Under a robot's water tank runs a dry channel that holds a small pump. Design its hatch, which also carries the pump and feeds three wetting points on a mop cloth below.

Origin: middle of the channel at the bin's underside; x across, y rearward. The opening is 135.4 × 12.6 mm in a 2 mm floor. A side bay opens at x 48 to 60 and runs back to y 21. Screw bosses for 2 mm screws are at x ±72, y 0. The pump, 36 × 12 × 15 mm and 13 g, is glued on at x 30. Silicone tubes, 2 mm inside, bring water to x −60, 0 and 60.

Funnels on the mop plate wait at those points, 4.4 mm wide and 1.8 mm below the floor. Nothing may reach lower there. Constant damp, no real load. The pump must come out for replacement. 200,000 a year.

If the pump and nozzles sit on the hatch, two screws bring everything out together. ABS takes the damp and glues well to the pump's case.

The plate is 1.5 mm thick, 152 mm long and 16 mm wide, and stays 0.3 mm above the funnels. It overlaps the opening by at least 1.6 mm along both sides. A tongue 15 mm wide runs back over the side bay and covers its edge by 1.5 mm.

Each nozzle is a peg 2.9 mm thick and 5 mm tall with a 1 mm hole right through the plate. The 2 mm tube stretches over it and grips without a clip. The hole ends above its funnel, so drops fall straight in.

Two ribs, 2 mm high, stand 0.2 mm off the pump's ends and place it for gluing. Two more near the ends of the plate find the opening with 0.3 mm of play at each end and about 0.5 mm at each side. All features stand one way, so the mould pulls straight.

The model, in CadQuery:

```python
"""Pump cover. It closes the channel from below, and carries the pump and the three nozzles.

Origin: the robot's middle at ground level, with y forward and z up. The brief's origin lies
at y = -116.5, z = 13 (CHANNEL_Y, Z_FLOOR), and its y runs the other way.
"""

import math
import cadquery as cq

WALL = 2
TALL_DRAFT = 0.6
SIDES = (1, -1)  # right, left
CLEAR = {2: 2.3, 2.6: 2.9, 3: 3.4}
Z_FLOOR = 13
BIN_HALF = 70
DUST_BACK, TANK_FRONT = -108, -125
CHANNEL_Y = (DUST_BACK - WALL + TANK_FRONT + WALL) / 2
NOZZLE_X = (-60, 0, 60)
PUMP_X = 30
PUMP = (36, 12, 15)
SPIGOT_AT = (54, -132.5)
PUMP_COVER_T, PUMP_SCREW_X = 1.5, 72
NOZZLE_H = 5
RIB_T = 1.2


def lean(height, angle=TALL_DRAFT):
    return height * math.tan(math.radians(angle))


Z_PUMP_COVER = Z_FLOOR - PUMP_COVER_T

(x, y), half = SPIGOT_AT, PUMP[1] / 2 - 0.2
bottom = cq.Workplane("XY", origin=(0, CHANNEL_Y, Z_PUMP_COVER))
floor = cq.Workplane("XY", origin=(0, CHANNEL_Y, Z_FLOOR))

# Plate, with a tab under the spigot
cover = bottom.rect(2 * (PUMP_SCREW_X + 4), 16).extrude(PUMP_COVER_T).edges("|Z").fillet(2)
tab_length = CHANNEL_Y - (y - 6.5)
tab = (
    cq.Workplane("XY", origin=(x, CHANNEL_Y - tab_length / 2, Z_PUMP_COVER))
    .rect(15, tab_length)
    .extrude(PUMP_COVER_T)
    .edges("|Z")
    .fillet(2)
)
cover = cover.union(tab)

# Ribs at the channel's ends and at the pump's ends
rib_x = [side * (BIN_HALF - 3.2) for side in SIDES]
rib_x += [PUMP_X + side * (PUMP[0] / 2 + 0.2 + RIB_T / 2) for side in SIDES]
ribs = floor.pushPoints([(rx, 0) for rx in rib_x]).rect(RIB_T, 2 * half).extrude(WALL)
cover = cover.union(ribs)

# Nozzles
for nozzle_x in NOZZLE_X:
    nozzle = cq.Solid.makeCone(
        2.9 / 2, 2.9 / 2 - lean(NOZZLE_H), NOZZLE_H, cq.Vector(nozzle_x, CHANNEL_Y, Z_FLOOR)
    )
    cover = cover.union(cq.Workplane(obj=nozzle))

# Nozzle bores and screw holes
bores = bottom.pushPoints([(nx, 0) for nx in NOZZLE_X]).circle(1 / 2).extrude(PUMP_COVER_T + NOZZLE_H)
screws = (
    bottom.pushPoints([(side * PUMP_SCREW_X, 0) for side in SIDES])
    .circle(CLEAR[2] / 2)
    .extrude(PUMP_COVER_T)
)
cover = cover.cut(bores).cut(screws)

result = cover
```
